Our steam autoclave rolls on four swivel castors, one pair at the front and one at the rear. I need the piece that holds a pair under the folded base.

The base's floor is 2.5 mm sheet with a 12 mm clearance hole over each stem. From the machine's centre plane, the stems stand 212 mm to left and right. They are M10 × 1.5 and 15 mm long, on a castor plate 36 mm across. Each wheel trails its stem by 17 mm. The base's side flanges have their inner faces at 246.3 mm, with a 2.5 mm inside bend radius at the floor.

The loaded machine weighs 143 kg. On an uneven floor two castors may carry all of it: 143 × 9.81 / 2 = 700 N each. Floors get mopped, and the safety valve blows steam under the base. We need 800 a year.

An M10 thread cut in the 2.5 mm floor would have less than two turns. The thread therefore goes into a flat bar 10 mm thick, which gives 10 / 1.5 = 6.7 turns.

The trailing wheel also tilts its stem, with 700 × 17 = 11,900 N mm. Across a threaded hole the bar has (40 − 10) × 10² / 6 = 500 mm³, so it sees 24 MPa even if the floor gives no help. Plain S235 is ample and welds well to the base.

A width of 40 mm seats the 36 mm castor plate with 2 mm to spare on each side. The bar is 486 mm long, so its ends stop 0.8 mm short of the base's bends and it lies flat against the floor sheet.

One bar for both castors sets their 424 mm spacing in a single drilling jig. It is sawn from stock, tapped right through, welded on and powder coated with the frame.

CAD program (build123d, mm):

```python
"""Castor beam."""

from build123d import *

BASE_Z = 80
CASTOR_X = 212
CASTOR_Z = 70
BEAM_END = 243
BEAM_W = 40
BEAM_T = BASE_Z - CASTOR_Z
SIDES = (-1, 1)
CUT = Mode.SUBTRACT


def holes(d, places, deep=6):
    add([place * Solid.make_cylinder(d / 2, deep, Plane((0, 0, -deep))) for place in places], mode=CUT)


with BuildPart() as part:
    Box(2 * BEAM_END, BEAM_W, BEAM_T)
    holes(10, [Pos(s * CASTOR_X, 0, BEAM_T / 2) for s in SIDES], BEAM_T)  # stems M10

result = part.part
```
